Design the spring that pushes a robot vacuum's front bumper back out after a bump. Positions are from the robot's centre, with the front toward -y and heights from the floor.

The bumper is a curved wall of inner radius 172.7 at this height. It moves straight back by 4 mm and swings 1.4° to either side. The spring is held by one 2.2 screw on a boss at (0, -150), whose top is at height 41. Two posts at x = ±7.5 stand behind it, with front faces at y = -156.4, and reach up to 49.5. The bumper weighs about 100 g and slides on plastic with little friction, so a light push will do, but it has to come from both sides of the nose. Expect dust and damp from mopping. 100,000 a year.

One strip with two arms pushes on both sides of the nose, so the bumper comes back square, and a single screw holds it. I stamp it from 0.3 mm stainless spring steel, which stands the damp.

The middle is flat, 20 long and 7 high, and rests against the two posts. From its lower edge a tab, 8 wide, bends down and back onto the boss and takes the screw. The arms leave the flat at 17° and are 39.2 long, so their tips press lightly on the bumper at x = ±48.

Each arm has a stiffness of 3EI/L³ = 0.15 N/mm. At rest the bumper holds the tips back by 2.2 mm, which gives 0.33 N an arm, 0.66 N in all. The bumper weighs 1 N and drags with 0.2 to 0.3 N on plastic, so the push is over twice the drag. Arms at 14° would push with only 0.1 N in all, and leave the bumper 0.3 to 0.7 mm short of home. With the bumper fully in, the tips have moved about 6.2 mm: 0.93 N an arm and about 350 MPa, low for this steel, so it should last. The return over the last millimetre must still be tested.

CAD program (CadQuery, mm):

```python
"""Leaf spring. The origin is on the rear face of the flat, in the middle of its lower edge: (0, -156.5, 42.5) on the robot."""

import math
import cadquery as cq

SMALL_CLEAR = 2.4
LEAF_T, LEAF_H, LEAF_Y, LEAF_Z, LEAF_FLAT, LEAF_ARM, LEAF_ANGLE, LEAF_BEND = 0.3, 7, -156.5, 42.5, 10, 39.2, 17, 1.2  # the arms are drawn free; the bumper holds their tips back by 2.2
LEAF_SCREW, LEAF_SEAT, LEAF_TAB = (0, -150), 41, (8, 10)


def polar(r, angle, about=(0, 0)):
    return about[0] + r * math.cos(math.radians(angle)), about[1] + r * math.sin(math.radians(angle))


tip = polar(LEAF_ARM, -LEAF_ANGLE, (LEAF_FLAT, -LEAF_T / 2))
reach, seat = LEAF_SCREW[1] - LEAF_Y, LEAF_SEAT - LEAF_Z + LEAF_T / 2

# the flat and its two arms, with square ends
mitre = LEAF_T / 2 * math.tan(math.radians(LEAF_ANGLE / 2))
right = [
    (LEAF_FLAT + mitre, 0),
    polar(LEAF_T / 2, 90 - LEAF_ANGLE, tip),
    polar(LEAF_T / 2, -90 - LEAF_ANGLE, tip),
    (LEAF_FLAT - mitre, -LEAF_T),
]
left = [(-x, y) for x, y in reversed(right)]
strip = (
    cq.Workplane("XY")
    .polyline(right + left)
    .close()
    .extrude(LEAF_H)
    .edges("|Z and >>Y[-2]")
    .fillet(LEAF_BEND)
    .edges("|Z and >Y")
    .fillet(LEAF_BEND + LEAF_T)
)

# the tab, bent forward under the flat
low, high = seat - LEAF_T / 2, seat + LEAF_T / 2
tab = (
    cq.Workplane("YZ")
    .moveTo(-LEAF_T, 1)
    .lineTo(-LEAF_T, high + LEAF_BEND)
    .tangentArcPoint((LEAF_BEND, low), relative=False)
    .lineTo(LEAF_TAB[1], low)
    .lineTo(LEAF_TAB[1], high)
    .lineTo(LEAF_BEND, high)
    .tangentArcPoint((0, high + LEAF_BEND), relative=False)
    .lineTo(0, 1)
    .close()
    .extrude(LEAF_TAB[0] / 2, both=True)
)

screw_hole = cq.Workplane("XY", origin=(0, reach, seat - 1)).circle(SMALL_CLEAR / 2).extrude(1 - seat)

result = strip.union(tab).cut(screw_hole)
```
